The nose of a warehouse truck rests on one rigid drive wheel and two sprung castors. As the drive tyre wears, the nose sinks, and the castors take load that the drive wheel needs for grip. We want a simple way for a fitter to correct this where the castor meets its arm.

- Tyre wear before replacement: 3 mm of radius. The castors sink by 1.07 times as much.
- Spring rate at each castor: 65 N/mm. Its load may rise by at most 120 N between corrections.
- The castor's top plate is 128 × 104, with four M10 screws at 105 × 80.
- Dry floor dust, and up to 7 kN of load.
- Room for up to 4 mm in all at each castor.
- Two castors a truck, 300 trucks a year.

The permitted rise of 120 N sets the step: 1.5 mm of wear sinks the castor by 1.6 mm, and 1.6 × 65 = 104 N. Two steps cover the 3 mm of wear, so each castor starts with two shims and loses one at a time.

Each is 1.52 mm DC01 sheet, a stock gauge, laser cut and zinc plated against rust between the faces. The outline repeats the castor's 128 × 104 top plate with 10 mm corners, so pressure spreads over the whole plate and nothing sticks out. Even 7 kN is then under 1 MPa.

The four holes are 11, normal clearance for M10. They are closed holes, so the castor has to come off to take a shim out. In return, a shim can't creep out if a screw loosens.

CAD program (FreeCAD, mm):

```python
"""Castor shim."""

import FreeCAD as App
import Part
from FreeCAD import Vector

GAUGE_16 = 1.52
CLEAR = {3: 3.4, 4: 4.5, 5: 5.5, 6: 6.6, 8: 9, 10: 11, 12: 13.5}  # ISO 273 medium
CASTOR_HOLES = [(x, y) for x in (-52.5, 52.5) for y in (-40, 40)]
CASTOR_TOP = (128, 104, 10)


def holes(diameter, points):
    return [Part.makeCylinder(diameter / 2, GAUGE_16 + 2, Vector(x, y, -1)) for x, y in points]


w, d, _ = CASTOR_TOP
shim = Part.makeBox(w, d, GAUGE_16, Vector(-w / 2, -d / 2, 0))
corners = [e for e in shim.Edges if e.BoundBox.ZLength > GAUGE_16 / 2]
shim = shim.makeFillet(10, corners)
shim = shim.cut(holes(CLEAR[10], CASTOR_HOLES))

result = shim
Part.show(result)
```
